- Two of these, one after the other, slow down the lift motor of a toy. They are identical; 400,000 a year.
- Each turns on a fixed 2 mm steel pin between two faces 8.4 mm apart. Positions below are measured from the first face.
- All teeth: module 0.5, 20°.
- First place: a single-thread worm, 4.8 mm pitch diameter, crosses at 1.7 mm, with its axis 11.5 mm away. Reduction 36 to 1.
- From first to second: pins 12.04 mm apart, reduction 3 to 1. The second one's first face lies 4 mm further along.
- Second place: drives a 40-tooth wheel 13.04 mm away, which occupies 3.5 to 6.5 mm. Reduction 3.33 to 1.
- Worst tooth load 10 N, at the last mesh, when a safety clutch slips. Greased, up to 220 rpm.

The ratios settle the teeth: 36 on the large end and 12 on the small. Making both stages from one piece saves a mould.

The wheel is 3 mm wide and centred on the worm. The pinion is 5 mm wide, more than either mesh needs alone, because the next wheel sits at a different depth in each place. Together they make 8 mm, with 0.4 mm of end play.

Acetal suits small greased teeth and runs directly on the steel pin in a 2.15 mm bore. At 10 N the pinion's root sees about 10 / (3 × 0.5 × 0.22) = 30 MPa, roughly half of what acetal yields at, and only while the clutch slips.

Pockets 0.8 mm deep in both faces of the wheel leave a 1.4 mm web, so the rim cools evenly and stays round. The mould is gated on the hub, which keeps scars off the teeth.

The model, in CadQuery:

```python
"""Cluster gear. The wheel's end lies on z = 0, which is 0.2 mm beyond the first face when the end play is halved."""

import math
import cadquery as cq

SHAFT_HOLE_D = 2.15


def polar(radius, degrees):
    return radius * math.cos(math.radians(degrees)), radius * math.sin(math.radians(degrees))


def gear(module, teeth, start, end, backlash=0.12):
    """Involute teeth at 20 degrees about the origin, from z = start to z = end; one tooth is centred on +x."""
    pitch = module * teeth / 2
    base, tip, root = pitch * math.cos(math.radians(20)), pitch + module, pitch - module * 1.25
    thick = math.pi * module / 2 - backlash / 2

    def involute(r):
        return math.sqrt(max(r / base, 1) ** 2 - 1) - math.acos(min(base / r, 1))

    def half(r):
        return math.degrees(thick / 2 / pitch + involute(pitch) - involute(r))

    flank = (root, (root + tip) / 2, tip)
    outline = cq.Workplane("XY", origin=(0, 0, start))
    for k in range(teeth):
        at = 360 * k / teeth
        up, down = ([polar(r, at + s * half(r)) for r in flank] for s in (-1, 1))
        outline = outline.lineTo(*up[0]) if k else outline.moveTo(*up[0])
        outline = (
            outline.threePointArc(up[1], up[2])
            .lineTo(*down[2])
            .threePointArc(down[1], down[0])
        )
    return outline.close().extrude(end - start)


FINE = 0.5
CLUSTER_WHEEL = 36
CLUSTER_PINION = 12
WHEEL_W = 3
PINION_W = 5


def web_pocket(inner, outer, face, floor):
    """Cores out a wheel from one face, between its hub and its rim."""
    return (
        cq.Workplane("XZ")
        .polyline([(inner, face), (inner + 0.1, floor), (outer - 0.1, floor), (outer, face)])
        .close()
        .revolve(360, (0, 0, 0), (0, 1, 0))
    )


web = 1.4
middle = WHEEL_W / 2

cluster = (
    gear(FINE, CLUSTER_WHEEL, 0, WHEEL_W)
    .cut(web_pocket(3.8, 7, 0, middle - web / 2))
    .cut(web_pocket(3.8, 7, WHEEL_W, middle + web / 2))
    .union(gear(FINE, CLUSTER_PINION, WHEEL_W, WHEEL_W + PINION_W))
    .cut(cq.Workplane("XY", origin=(0, 0, -1)).circle(SHAFT_HOLE_D / 2).extrude(11))
)

result = cluster
```
